- Passes the landing load of a drone's nose leg into the floor tray above it.
- Datum: the tray's underside, on the leg's axis.
- Leg: an aluminium tube 32 mm outside, ending level with the datum. It stays in for good.
- Tray: 2 mm carbon plate with a 35.5 mm hole for the leg. Four M4 × 8 screws come from above, on a 52 mm circle.
- Two upright plates stand on the tray, 45 mm to the left and right of the axis, and take the load upward.
- Below, 50 mm is free down to a second plate, which steadies the leg.
- Load: an estimated 3,100 N upward in the hardest landing.
- Damp; 12 a year.

The tube can't bear on the tray, whose hole is wider than it, so I bond it into this part, and the whole 3,100 N goes through that bond. It is round throughout, and I turn and bore it from 6061 bar; the four M4 threads are tapped in a jig.

The bore is 32.05 mm, a close gap for retaining adhesive, and 26 mm long. That gives about 2,600 mm² of bond and 1.2 MPa of shear. A neck of 40 mm outside carries the bond below the flange and leaves a 4 mm wall. A small chamfer at its mouth leads the tube in.

The flange is 96 mm across, so that it reaches under the upright plates at 45 mm. A smaller one would leave the 2 mm tray to bend. Half the load at 25 mm from the neck makes 39 N m. At 6 mm thick, less two screw holes, that gives about 82 MPa. It also holds all the thread that the screws have length for: 5.9 mm, past the tray and 0.1 mm of glass.

Bare against the carbon tray, the flange would be eaten away in the damp. So I bond a ply of glass cloth in epoxy, 0.1 mm thick, over its whole top before the threads are tapped, and the aluminium starts that far below the datum. The screws still join aluminium and carbon electrically, so the epoxy also covers the flange's rim, where a drop of water could bridge the ply.

CAD program (build123d, mm):

```python
"""Leg flange. From the tray, down."""

import math
from build123d import *

LEAD_IN = 0.5
HOUSING_D = 32
FLANGE_D, FLANGE_T, FLANGE_NECK, FLANGE_CIRCLE = 96, 6, (40, 26), 52
RUN = 0.05
GLASS = 0.1  # a ply bonded on the flange's top keeps the aluminium off the carbon tray; it isn't drawn


def turned(profile):
    """A solid of revolution about Z from (radius, z) points."""
    with BuildPart() as part:
        with BuildSketch(Plane.XZ):
            Polygon(*profile, align=None)
        revolve(axis=Axis.Z)
    return part.part


def ring_of(diameter, count=4, start=45):
    return [(diameter / 2 * math.cos(a), diameter / 2 * math.sin(a)) for a in (math.radians(start + 360 * k / count) for k in range(count))]


bore, (neck, length) = (HOUSING_D + RUN) / 2, FLANGE_NECK
with BuildPart() as part:
    add(turned([(bore, 0), (FLANGE_D / 2, 0), (FLANGE_D / 2, -FLANGE_T), (neck / 2, -FLANGE_T), (neck / 2, -length), (bore + LEAD_IN, -length), (bore, LEAD_IN - length)]))
    with Locations(ring_of(FLANGE_CIRCLE)):
        Cylinder(2, 4 * FLANGE_T, mode=Mode.SUBTRACT)

result = Pos(0, 0, -GLASS) * part.part
```
